Between the robot's wrist and its hook sits a spool-shaped cuff that joins the two and gives the hand its look. One per robot, 50,000 a year.

From the wrist comes an acetal axle, a cross 7.2 mm over its round tips with 2.0 webs. Its last 5.7 mm are for you. From the other side comes the hook's round ABS stem: 7 long, 4.22 across at its root and 4.04 at the tip, behind a 7.2 collar that should seat on your face. Both are pushed in by hand and must not slip round. Keep it under 25 mm long, so the hook doesn't reach too far, and under 20 mm across. The hook carries a 10 g toy, 15 mm ahead of your face and 9 mm from the stem's axis.

Two different push fits meet here, end to end. I mould the spool in ABS, split along its length, with a slide from each end for the holes.

It is 22 long, with a 9.6 barrel and 15.2 flanges, 1.6 thick.

The axle's socket is 5.7 deep and narrows to grip the tips by 0.1 at its floor; the webs slide. A slightly smaller cross runs on from there, which leaves a step as the floor and keeps the barrel from being a solid lump.

The stem's seat starts 0.08 wider than the stem and ends 0.08 tighter, so it goes in easily and grips only near the tip. It is 7.2 deep, so the collar seats first. Cross-shaped slots split this seat into four pads and leave at least 0.9 of barrel outside them.

The toy's 0.1 N × 15 = 1.5 N·mm only tips the hook, and the collar and the seat take that. Round the stem it turns with 0.1 N × 9 = 0.9 N·mm at most, when the hook lies on its side. At the stem's 2 mm radius and a friction of 0.3, the four pads must press with 0.9 / (2 × 0.3) = 1.5 N in all. The interference gives many times that, even though its 0.08 is 2% of the stem's tip, more than ABS bears for good, and will ease with time.

CAD program (CadQuery, mm):

```python
"""Spool. Along Z from z = 0; the axle enters below and the hook's stem above, in a seat that narrows until it grips the stem's end."""

from math import radians, tan
import cadquery as cq

MOUTH_DEPTH = 0.8
GRIP = 0.08  # interference of a push fit: in an 8 mm hole the 1% of strain that ABS bears for good, but 2% at this stem's tip
LEAD = 0.3  # lead-in chamfer
DRAFT = 0.5
SLOPE = tan(radians(DRAFT))
FIT_SLOPE = tan(radians(0.75))
PLAY = 0.2  # running clearance
AXLE_SPAN, AXLE_WEB = 7.2, 2
AXLE_SOCKET_GRIP = 0.1
SPOOL_LENGTH, SPOOL_BARREL, SPOOL_FLANGE, SPOOL_FLANGE_WIDTH = 22, 9.6, 15.2, 1.6
SPOOL_SEAT = 5.7  # length of axle inside the spool
HOOK_STEM, HOOK_STEM_LENGTH = 4.2, 7


def tapered(diameter, depth):
    """Radius of a hole, or of the peg that fits it, at a depth from the face; both taper by the draft."""
    return diameter / 2 - FIT_SLOPE * (depth - MOUTH_DEPTH)


def cross(span, web, plane="XY"):
    a, b = span / 2, web / 2
    return cq.Workplane(plane).polyline([
        (a, -b), (a, b), (b, b), (b, a), (-b, a), (-b, b),
        (-a, b), (-a, -b), (-b, -b), (-b, -a), (b, -a), (b, -b),
    ]).close()


def axle_socket(depth, grip=AXLE_SOCKET_GRIP):
    """The room of a hole going up from z = 0. It narrows until it grips a cross axle by its round tips; the webs slide."""
    wider = 2 * SLOPE * depth
    return cross(AXLE_SPAN - grip + wider, AXLE_WEB + PLAY / 2 + wider).extrude(depth, taper=DRAFT)


flange, barrel, wide = SPOOL_FLANGE / 2, SPOOL_BARREL / 2, SPOOL_FLANGE_WIDTH
top = cq.Plane(origin=(0, 0, SPOOL_LENGTH), xDir=(1, 0, 0), normal=(0, 0, -1))
stem_seat = cq.Solid.makeCone(
    tapered(HOOK_STEM + GRIP, 0),
    tapered(HOOK_STEM - GRIP, HOOK_STEM_LENGTH + PLAY),
    HOOK_STEM_LENGTH + PLAY,
    pnt=cq.Vector(0, 0, SPOOL_LENGTH),
    dir=cq.Vector(0, 0, -1),
)

spool = (
    cq.Workplane("XZ")
    .polyline([(0, 0), (flange, 0), (flange, wide), (barrel, wide), (barrel, SPOOL_LENGTH - wide),
               (flange, SPOOL_LENGTH - wide), (flange, SPOOL_LENGTH), (0, SPOOL_LENGTH)])
    .close()
    .revolve(360, (0, 0, 0), (0, 1, 0))
    .edges("%CIRCLE")
    .fillet(LEAD)
    .cut(axle_socket(SPOOL_SEAT))
    .cut(cross(AXLE_SPAN - 2 * LEAD, AXLE_WEB - PLAY).extrude(SPOOL_LENGTH / 2, taper=DRAFT))
    .cut(cross(AXLE_SPAN + PLAY, AXLE_WEB + PLAY / 2, top).extrude(SPOOL_LENGTH / 2, taper=DRAFT))
    .cut(cq.Workplane(obj=stem_seat))
)

result = spool
```
